A robot vacuum cleaner looks for stairs, and watches its front caster turn, with infrared sensors in its underside. This pane covers the emitter of one sensor and keeps dust out.

Requirements, in mm:
- It lies in an opaque PC-ABS cell, 13.5 x 7.1 with corners of 0.4 radius, on a ledge 0.6 wide all round. The ledge is 0.8 above the cell's outer face.
- One short end of the cell has a notch, 3 wide and 0.5 deep, above the ledge.
- It passes infrared, but looks dark from outside.
- It is fixed for good and closes the cell against fine dust. It carries no load beyond a wiping cloth.
- Each cleaner has four, so 200,000 are needed a year.

Infrared has to pass and visible light should not, so the pane is black, infrared-passing polycarbonate. Polycarbonate also bonds to the PC-ABS cell with solvent cement, which closes the joint without a gasket or a clip.

The shape is a flat plate of 13.3 x 6.9, with 0.1 of play all round. It overlaps the ledge by 0.5, enough for a line of cement. A thickness of 1.2 fills easily in the mould and is stiff enough over an opening of 12.3 x 5.9.

Both faces stay flat, as an emitter needs no lens here. The gate goes on the short end that faces the cell's notch, so its remnant needs no trimming. At 200,000 a year that saves a hand operation on every pane.

The model, in build123d:

```python
"""Cliff window."""

import math
from build123d import *

DRAFT = 0.6
CLIFF_CELLS = ((-12.3, -4.2), (-1.2, 12.3))
CELL_W = 7.1
PANE_T = 1.2


def upward(face):
    return face if face.normal_at().Z > 0 else -face


def outline(*corners):
    """A flat face through corners (x, y), or (x, y, radius) where the corner is rounded."""
    points, turns = [Vector(c[0], c[1]) for c in corners], []
    for k, (p, corner) in enumerate(zip(points, corners)):
        back, on = (points[k - 1] - p).normalized(), (points[(k + 1) % len(points)] - p).normalized()
        r, half = corner[2] if len(corner) > 2 else 0, math.radians(back.get_angle(on)) / 2
        run = r / math.tan(half)
        turns.append((p + back * run, p + (back + on).normalized() * (r / math.sin(half) - r), p + on * run) if r else (p,))
    arcs = [Edge.make_three_point_arc(*turn) for turn in turns if len(turn) == 3]
    lines = [Edge.make_line(a[-1], b[0]) for a, b in zip(turns, turns[1:] + turns[:1]) if (a[-1] - b[0]).length > 1e-6]
    return upward(Face(Wire.combine(arcs + lines)[0]))


def rect(x0, x1, y0, y1, r=0):
    return outline((x0, y0, r), (x1, y0, r), (x1, y1, r), (x0, y1, r))


def prism(face, z0, z1, draft=DRAFT):
    """A plan outline extruded from z0 to z1. It narrows toward z1 by the draft, or widens if that is negative."""
    solid = Solid.extrude(face.translate((0, 0, z0)), (0, 0, z1 - z0))
    if not draft:
        return solid
    return solid.draft([f for f in solid.faces() if abs(f.normal_at().Z) < 0.5], Plane((0, 0, z0), z_dir=(0, 0, z1 - z0)), draft)


def plate(face, z0, z1):
    return prism(face, z0, z1, 0)


def cell_plan(k, inset=0):
    x0, x1 = CLIFF_CELLS[k]
    return rect(x0 + inset, x1 - inset, inset - CELL_W / 2, CELL_W / 2 - inset, 0.4)


with BuildPart() as window:
    add(plate(cell_plan(1, 0.1), 0, PANE_T))

result = window.part
```
